Your part closes a right-hand mecanum wheel on the side toward the car, and takes the drive. Origin: on the axle, in the middle of the tread, with +z toward the car.

- Drive: an 8 mm coupling ends in a shoulder at z = 9. From there a hexagon, 5.9 across flats and slightly tapered, reaches in to z = 0.5. It slides in by hand and brings 80 N mm at stall.
- Outer half: its drum, 34.2 across and 30.4 inside, ends at z = 7 with a slot 3.2 wide and 1.6 deep at 180°. Five screw bosses stand on a 13.8 radius, the first at 0°, for 2.2 x 8 tapping screws with 4.2 heads. Its web is at z = 0, and a centre screw pulls it toward the shoulder.
- Rollers: nine, 40° apart, 11.5 thick and 25.2 long. The first has its middle at (24.25, 0, 0) and its axis along (0, 1, 1). Their 2 x 32 pins already stand in the outer half, and all nine tips must enter your part at once.

A roller may carry 5.2 N. Gearbox bolt heads pass at z = 17.3; the tread's radius is 30. Make 40,000 a year.

Nine pin tips have to find their seats together, so the pockets are funnels. They are 2.16 mm wide at the pin and open out toward the joint. That same opening lets the mould draw straight along the axle, in ABS.

The 10 mm hub runs from the floor to z = 0, where it meets the other half's web. The centre screw therefore squeezes web, hub and shoulder as one solid stack, and the five small screws are spared that load. The hexagon socket is 6 across flats, 0.1 more than the coupling, with the same draft and a lead-in.

A rim 1 mm deep fits round the drum with about 0.1 mm to spare and centres it. A lug 3 wide and 1.5 high sets the angle, so the pockets line up with the pins.

The 2 mm floor lies 6 mm below the face. That sinks the screw heads, and the face at z = 15 passes the gearbox bolts with 2.3 mm to spare.

The model, in CadQuery:

```python
"""Inner half RH."""

import cadquery as cq
from math import acos, atan2, cos, radians, sin, tan

WHEEL_W = 30
ROLLERS = 9
ROLLER_ANGLE = 45
ROLLER_CIRCLE = 24.25
ROLLER_L = 25
ROLLER_COLLAR_D = 4.4
ROLLER_PIN_D, ROLLER_PIN_L, ROLLER_END_PLAY = 2, 32, 0.2
PIN_PLAY = 0.16
PIN_LEAD_IN = 0.4
ROLLER_ROOM = (6.45, 5.05)  # clear radius at a roller's middle and at its end
LOBE_ROWS = [  # z; circle, angle and radius of a lobe; circle, angle and radius of a root
    (5.5, 23.2, 26.5, 3.1, 21.6, 46, 1.6),
    (7.8, 24.5, 24, 4.1, 22.4, 47, 1.4),
    (10.3, 24.8, 23, 4.4, 23, 48, 1.2),
    (12.4, 24.8, 23.3, 4, 22.7, 47.6, 1.6),
    (13.8, 24.3, 23.8, 3.1, 22, 47, 2.4),
    (14.6, 22.9, 24.3, 2.6, 21.1, 46.5, 3.6),
    (15.1, 20.2, 24.8, 2.6, 19.9, 46, 5),
]
DRUM_R = 17.3
DRUM_END = -7
WEB_Z = 0
GROOVE_R, GROOVE_TOP = 20.9, 12.8  # coring behind the face
CAP_SEAT_R, DISH_R, DISH_FLOOR = 15, 17.2, 9
WHEEL_SCREWS, WHEEL_SCREW_CIRCLE, WHEEL_SCREW = 5, 13.8, (2.2, 8)
HUB_D, HUB_HEX = 10, 6
DRAFT = 0.6


def polar(radius, angle):
    return radius * cos(radians(angle)), radius * sin(radians(angle))


def turned(outline):
    """An outline of (radius, z) corners, revolved about z."""
    return cq.Workplane("XZ").polyline(outline).close().revolve(360, (0, 0, 0), (0, 1, 0))


def roller_plane(s=0):
    """Square to the first roller's axis, s from its middle."""
    axis = cq.Vector(0, cos(radians(ROLLER_ANGLE)), sin(radians(ROLLER_ANGLE)))
    return cq.Plane(cq.Vector(ROLLER_CIRCLE, 0, 0) + axis * s, cq.Vector(1, 0, 0), axis)


def arch(s, radius, reach, flare, funnel=0):
    """A half round that opens toward +y, so that the mould's core draws out of it. funnel: how much more each side opens beyond the throat."""
    levels = [(ROLLER_PIN_D / 2, 0), (reach, funnel)] if funnel else [(reach, 0)]
    side = [(radius + y * tan(radians(flare)) + more, y) for y, more in levels]
    outline = (
        cq.Workplane(roller_plane(s))
        .moveTo(*polar(radius, -flare))
        .threePointArc((0, -radius), polar(radius, 180 + flare))
    )
    for x, y in [(-x, y) for x, y in side] + side[::-1]:
        outline = outline.lineTo(x, y)
    return outline.close().val()


def roller_room(play):
    """What one roller and the end of its pin take out of a wheel half. A seat with play is a funnel, which finds its pin as the wheel is closed."""
    seat = ROLLER_L / 2 + 0.1 + ROLLER_END_PLAY
    pin_r, pin_end, funnel = (ROLLER_PIN_D + play) / 2, ROLLER_PIN_L / 2 + 0.15, PIN_LEAD_IN * (play > 0)
    levels = [(seat - 1, PIN_LEAD_IN), (seat, PIN_LEAD_IN), (seat + PIN_LEAD_IN, 0), (pin_end, 0)]
    pocket = cq.Solid.makeLoft([arch(s, pin_r + more, 7, 1, 3 * funnel) for s, more in levels], True)

    def wall(s, more=0):
        """Behind the pin's end, drafted to the axle."""
        return pin_r - 0.15 + (pin_end - s) * tan(radians(46)) + more, s

    middle = roller_plane()
    limits = (
        cq.Workplane(cq.Plane(middle.origin, middle.yDir, cq.Vector(1, 0, 0)))
        .polyline([(-2, seat - 1), wall(seat - 1, 3 * funnel), wall((seat + pin_end) / 2), wall(pin_end), (-2, pin_end)])
        .close()
        .extrude(ROLLER_COLLAR_D, both=True)
    )
    room = cq.Solid.makeLoft([arch(s, r, 9, 2) for s, r in zip((0, seat), ROLLER_ROOM)], True)
    return cq.Workplane(obj=room).union(cq.Workplane(obj=pocket).intersect(limits))


def lobed_outline(z, lobe_circle, lobe_angle, lobe_r, root, root_angle, root_r):
    """One level of a side plate: round lobes and round roots, joined by straight flanks."""
    pitch = 360 / ROLLERS
    rounds = [
        (cq.Vector(*polar(radius, angle + k * pitch), z), r)
        for k in range(ROLLERS)
        for radius, angle, r in ((lobe_circle, lobe_angle, lobe_r), (root + root_r, root_angle, -root_r))
    ]
    flanks = []
    for (a, ra), (b, rb) in zip(rounds, rounds[1:] + rounds[:1]):
        span = b - a
        angle = atan2(span.y, span.x) - acos((ra - rb) / span.Length)
        out = cq.Vector(cos(angle), sin(angle), 0)
        flanks.append((a + out * ra, b + out * rb))
    edges = []
    for (start, end), following in zip(flanks, flanks[1:] + flanks[:1]):
        edges.append(cq.Edge.makeLine(start, end))
        edges.append(cq.Edge.makeTangentArc(end, (end - start).normalized(), following[0]))
    return cq.Wire.assembleEdges(edges)


def lobed_disc():
    """The side plate of a right-hand wheel half, still solid."""
    disc = cq.Solid.makeLoft([lobed_outline(*level) for level in LOBE_ROWS])
    above = cq.Workplane(origin=(0, 0, WHEEL_W / 2)).circle(2 * ROLLER_CIRCLE).extrude(5)
    return cq.Workplane(obj=disc).cut(above)


def wheel_screws():
    return [polar(WHEEL_SCREW_CIRCLE, 360 / WHEEL_SCREWS * k) for k in range(WHEEL_SCREWS)]


def drum_key(joint):
    """The lug that clocks the two halves, midway between two screws."""
    drum = cq.Workplane(origin=(0, 0, joint - 2)).circle(DRUM_R).extrude(2.5)
    return (
        cq.Workplane(origin=(-DRUM_R - 1, -1.5, joint - 1.5))
        .box(DRUM_R + 1 - CAP_SEAT_R + 0.5, 3, 3, centered=False)
        .intersect(drum)
    )


def hex_socket(across, depth, draft):
    """A hexagon, given across its flats, sunk from the dish's floor and narrowing as it goes down."""
    bottom = across - 2 * depth * tan(radians(draft))
    return (
        cq.Workplane(origin=(0, 0, DISH_FLOOR))
        .polygon(6, across / cos(radians(30)))
        .workplane(offset=-depth)
        .polygon(6, bottom / cos(radians(30)))
        .loft(ruled=True)
    )


def inner_half_blank():
    """The half without its roller pockets, drawn as it sits in the wheel: its face is up, toward the car."""
    face, joint = WHEEL_W / 2, -DRUM_END
    return (
        lobed_disc()
        .cut(turned([(0, 0), (GROOVE_R + 0.3, 0), (GROOVE_R, GROOVE_TOP), (0, GROOVE_TOP)]))
        .union(turned([(0, WEB_Z), (HUB_D / 2 - 0.1, WEB_Z), (HUB_D / 2, joint), (DRUM_R - 0.1, joint), (DRUM_R - 0.05, joint - 1), (DRUM_R + 1.1, joint - 1), (DISH_R + 1.9, GROOVE_TOP + 0.5), (0, GROOVE_TOP + 0.5)]))
        .cut(turned([(0, DISH_FLOOR), (DISH_R - 0.9, DISH_FLOOR), (DISH_R, face - 1.4), (DISH_R + 0.4, face - 0.5), (DISH_R + 1.3, face + 0.01), (0, face + 0.01)]))
        .union(drum_key(joint))
        .cut(cq.Workplane().pushPoints(wheel_screws()).circle(WHEEL_SCREW[0] / 2 + 0.1).extrude(WHEEL_W / 2 + 1))
        .cut(hex_socket(HUB_HEX, DISH_FLOOR - WEB_Z, DRAFT))
        .cut(hex_socket(HUB_HEX + 0.6, 0.7, 30))  # lead-in
    )


def make_inner_half_rh():
    part = inner_half_blank()
    room = roller_room(PIN_PLAY)
    for k in range(ROLLERS):
        part = part.cut(room.rotate((0, 0, 0), (0, 0, 1), 360 / ROLLERS * k))
    return part


result = make_inner_half_rh()
```
